Two of these plates, 46 apart, form the arch that rolls a camera under a drone. Origin: the roll axis, y up.

Rollers of 10 mm diameter guide both edges: inner ones at radius 110, 17.5 degrees either side of the top, and outer ones at 157, 34 degrees either side, in slots that let them be set 0.6 in or out. The arch rolls 30 degrees each way and must stop against an outer roller at 31.

A toothed sector is screwed on at radius 143, at 0, ±39 and ±79 degrees from the top. Spacers tapped M3 join the plates at all of these but the right-hand 79, and at three more places: radius 120, 60 degrees either side, and radius 119, 80 degrees to the left. End blocks, 7 thick and centred on x ±130.5, carry the camera's tilt axis. Their M3 screws are at y -60 and -35 on the left, and at -60, 7, 31 and 38 on the right, where the block also holds the tilt servo. Both reach down to y -67.

Hanging load: 30 N, four times that in a hard landing. Weight matters. 300 a year.

The edges are the bearing track, so they come first: two concentric arcs, 115 and 152, that leave each roller 0.03 of play. Routing cuts them with all the holes from one sheet, true to about 0.1, so the play is set by moving the outer rollers in their slots, at the roll angle where the arch runs tightest; elsewhere it grows by as much as the edges stray. I use 2 mm G10, strong for its weight and hard enough for light rollers.

Straight legs run down to the end blocks and taper to 15 mm at the tips. In a hard landing each leg takes 30 N, about 97 outside the inner roller, or 2.9 N m. That load suits a truss, so I cut triangles between an inner chord 8 wide and an outer one 6 wide. Their centres are 30 apart, so a chord carries 97 N, about 8 MPa. The outer chord is curved, though: over the window beside the crown, 36 degrees, it bows 7.3 out of line, and 97 N at that lever adds up to 0.71 N m, or 59 MPa. The 67 MPa in all is about a quarter of what G10 stands.

The right side stays solid beside the tilt servo's block, where three of the block's four screws bring in its load.

A lug 6.4 wide on the crown reaches to radius 160 and meets an outer roller at 31 degrees, so the stop needs no extra piece.

The model, in build123d:

```python
"""Yoke plate."""

import math
from build123d import *

SIDES = (-1, 1)
SHEET = 2
M3_CLEAR = 3.2
ROLL_Z = 115
ROLL_STOP = 31
YOKE_R = (115, 152)
YOKE_TIP_X = (119, 134)
YOKE_TIP_Y = -67
SECTOR_SCREWS = [(143, angle) for angle in (-79, -39, 0, 39, 79)]  # radius and angle from the crown
YOKE_SCREWS, YOKE_HOLES = [(120, -60), (120, 60), (119, -80)], [(122, 82), (147, 82)]
CHORD_IN, CHORD_OUT, WINDOW_R = 123, 146, 1.5
YOKE_CROWN_WINDOW = [(CHORD_IN, -12), (139, 0), (CHORD_IN, 12)]
YOKE_WINDOWS = [[(CHORD_OUT, 1.5), (CHORD_OUT, 37.5), (CHORD_IN, 22), (CHORD_IN, 17)], [(CHORD_IN, 27), (139, 39), (CHORD_IN, 52)]]
YOKE_LEFT_WINDOWS = [[(CHORD_OUT, -40.5), (CHORD_OUT, -77.5), (124, -61), (125, -56)], [(CHORD_IN, -66), (139, -79), (CHORD_IN, -92)],
                     [(CHORD_OUT, -80.5), (CHORD_OUT, -90), (141, -104), (130, -101), (127, -94)]]
YOKE_RIGHT_WINDOWS = [[(CHORD_OUT, 40.5), (CHORD_OUT, 67), (126, 66), (125, 56)], [(128, 92), (CHORD_OUT, 92), (138, 111)]]
ROLLER = (3, 10, 4, 5.2)  # F623, flange 11.5 x 1
ROLLER_PLAY = 0.03
ROLLER_AT = [(r, side * a) for r, a in ((YOKE_R[0] - ROLLER[1] / 2 - ROLLER_PLAY, 17.5), (YOKE_R[1] + ROLLER[1] / 2 + ROLLER_PLAY, 34)) for side in SIDES]
LUG_R, LUG_W = 160, 2 * ROLLER_AT[3][0] * math.sin(math.radians(ROLLER_AT[3][1] - ROLL_STOP)) - ROLLER[1]
BLOCK_X = 127
BLOCK_T = 7
BLOCK_SCREWS = ((55, 80), (55, 122, 146, 153))


def polar(r, angle):
    return r * math.cos(math.radians(angle)), r * math.sin(math.radians(angle))


def crown(r, angle):
    """A point of the gimbal's arch, with its angle counted from the top toward +x."""
    return polar(r, 90 - angle)


def block_screws():
    return [(side * (BLOCK_X + BLOCK_T / 2), z - ROLL_Z) for side, heights in zip(SIDES, BLOCK_SCREWS) for z in heights]


def truss_window(corners):
    """Corners by radius and angle from the crown; a side that lies on a chord follows its curve."""
    with BuildSketch() as window:
        with BuildLine():
            for (r0, a0), (r1, a1) in zip(corners, corners[1:] + corners[:1]):
                if r0 == r1:
                    ThreePointArc(crown(r0, a0), crown(r0, (a0 + a1) / 2), crown(r1, a1))
                else:
                    Line(crown(r0, a0), crown(r1, a1))
        make_face()
        fillet(window.vertices(), WINDOW_R)
    return window.sketch


(inner, outer), (heel, toe) = YOKE_R, YOKE_TIP_X
mirrored = [[(r, -angle) for r, angle in window] for window in YOKE_WINDOWS]
with BuildPart() as plate:
    with BuildSketch() as outline:
        with BuildLine():
            CenterArc((0, 0), inner, 0, 180)
            CenterArc((0, 0), outer, 0, 180)
            for side in SIDES:
                Polyline((side * inner, 0), (side * heel, 0), (side * heel, YOKE_TIP_Y), (side * toe, YOKE_TIP_Y), (side * outer, 0))
        make_face()
        fillet([v for v in outline.vertices() if abs(v.X) < outer - 1], WINDOW_R)
        with Locations((0, LUG_R)):
            Rectangle(LUG_W, LUG_R - outer + 2, align=(Align.CENTER, Align.MAX))
        fillet([v for v in outline.vertices() if abs(abs(v.X) - LUG_W / 2) < 0.01], 1.5)
        for window in [YOKE_CROWN_WINDOW, *YOKE_WINDOWS, *mirrored, *YOKE_LEFT_WINDOWS, *YOKE_RIGHT_WINDOWS]:
            add(truss_window(window), mode=Mode.SUBTRACT)
        with Locations(*[crown(*at) for at in SECTOR_SCREWS + YOKE_SCREWS + YOKE_HOLES], *block_screws()):
            Circle(M3_CLEAR / 2, mode=Mode.SUBTRACT)
    extrude(amount=SHEET)

result = plate.part
```
